Twelve of these small gears are needed a year, one for each stage of four three-stage planetary gearheads that run in vacuum at -173 °C without grease.
- It drives three planets of 27 teeth, module 0.4, 20° pressure angle, 9 mm from its axis. With the fixed ring of 72 teeth each stage must give 5 to 1.
- It sits on a stub: 3.94 mm in diameter, a flat 1.47 mm from the axis, 5.5 mm long. Eight stubs rise from a shoulder, with a 0.5 mm fillet at the root; on the four motors the stub is the end of a plain shaft. Datum: the stub's root, z = 0.
- The planets' teeth lie from z = 0.8 to 5.4. The carrier that holds them turns past the gear's end, with its face at z = 5.7.
- A loose washer with an 8.6 mm hole surrounds it.
- Torque is 0.02, 0.1 or 0.5 N m, by stage. One part should serve all three.

The ratio and the centre distance leave 18 teeth: 1 + 72 / 18 = 5, and 0.4 x (18 + 27) / 2 = 9 mm. The tip circle is 8 mm, which passes the washer.

The gear is hobbed from 420 stainless, hardened, and given a bonded molybdenum disulphide film, as nothing else lubricates it. The teeth are thinned by 0.05 mm to leave room for the film.

It is 5.5 mm long, the whole stub, and so covers the planets' teeth. In the last stage each mesh carries 0.5 / (3 x 0.0036) = 46 N, about 80 MPa at the tooth's root, so one part does for all stages.

The D-shaped bore is 4 mm with its flat at 1.5, which leaves 1.1 mm under the teeth. It slips over the stub and is glued, so the bore is masked when the film is put on: glue holds poorly on it. A 5.4 mm countersink at one end clears the stub's fillet, so the gear seats on the shoulder. On a motor's shaft it is set to height while it is glued.

The part in build123d (millimetres):

```python
"""Sun."""

import math
from build123d import *

MODULE = 0.4
SUN_TEETH = 18
BACKLASH, GEAR_W, GEAR_PLAY = 0.05, 5, 0.2
THRUST_T = 0.5
CARRIER_T = 3
STAGE_L = CARRIER_T + GEAR_W + GEAR_PLAY + THRUST_T
SUN_W = STAGE_L - CARRIER_T - GEAR_PLAY
SUN_BORE = 4
SUN_FLAT = 1.5
SINK_D = 5.4
SINK_ANGLE = 118


def polar(r, angle):
    return r * math.cos(math.radians(angle)), r * math.sin(math.radians(angle))


def outline(points, plane=Plane.XY):
    with BuildSketch(plane) as sketch:
        with BuildLine():
            Polyline(*points, close=True)
        make_face()
    return sketch.sketch


def section(*steps):
    """Half section of a round piece from (diameter, z); a third number chamfers that corner."""
    spots, points = [Vector(step[0] / 2, step[1]) for step in steps], []
    for k, step in enumerate(steps):
        here, beside = spots[k], (spots[k - 1], spots[(k + 1) % len(spots)])
        points += [here + (other - here).normalized() * step[2] for other in beside] if len(step) > 2 else [here]
    return outline(points, Plane.XZ)


def flank(teeth, r, thickness):
    """Half the angle that an involute tooth of 20 degrees, so thick at its pitch circle, takes at radius r."""
    involute = lambda a: math.tan(a) - a
    pitch, pressure = MODULE * teeth / 2, math.radians(20)
    return math.degrees(thickness / (2 * pitch) + involute(pressure) - involute(math.acos(min(1, pitch * math.cos(pressure) / r))))


def gear_outline(teeth):
    """Sun or planet, with a tooth on +x."""
    pitch = MODULE * teeth / 2
    root, base, tip, thickness = pitch - 1.25 * MODULE, pitch * math.cos(math.radians(20)), pitch + MODULE, math.pi * MODULE / 2 - BACKLASH
    with BuildSketch() as gear:
        with BuildLine():
            for k in range(teeth):
                spot = lambda r, side, tooth=k: polar(r, 360 * tooth / teeth + side * flank(teeth, r, thickness))
                for side in (-1, 1):
                    Line(spot(root, side), spot(base, side))
                    ThreePointArc(spot(base, side), spot(pitch + MODULE / 4, side), spot(tip, side))
                Line(spot(tip, -1), spot(tip, 1))
                Line(spot(root, 1), spot(root, -1, k + 1))
        make_face()
    return gear.sketch


def d_shape(d, flat):
    with BuildSketch() as sketch:
        Circle(d / 2)
        split(bisect_by=Plane.YZ.offset(flat), keep=Keep.BOTTOM)
    return sketch.sketch


with BuildPart() as sun:
    extrude(gear_outline(SUN_TEETH), SUN_W, dir=(0, 0, 1))
    extrude(d_shape(SUN_BORE, SUN_FLAT), SUN_W, mode=Mode.SUBTRACT)
    revolve(section((0, 0), (SINK_D, 0), (0, SINK_D / 2 / math.tan(math.radians(SINK_ANGLE / 2)))), Axis.Z, mode=Mode.SUBTRACT)

result = sun.part
```
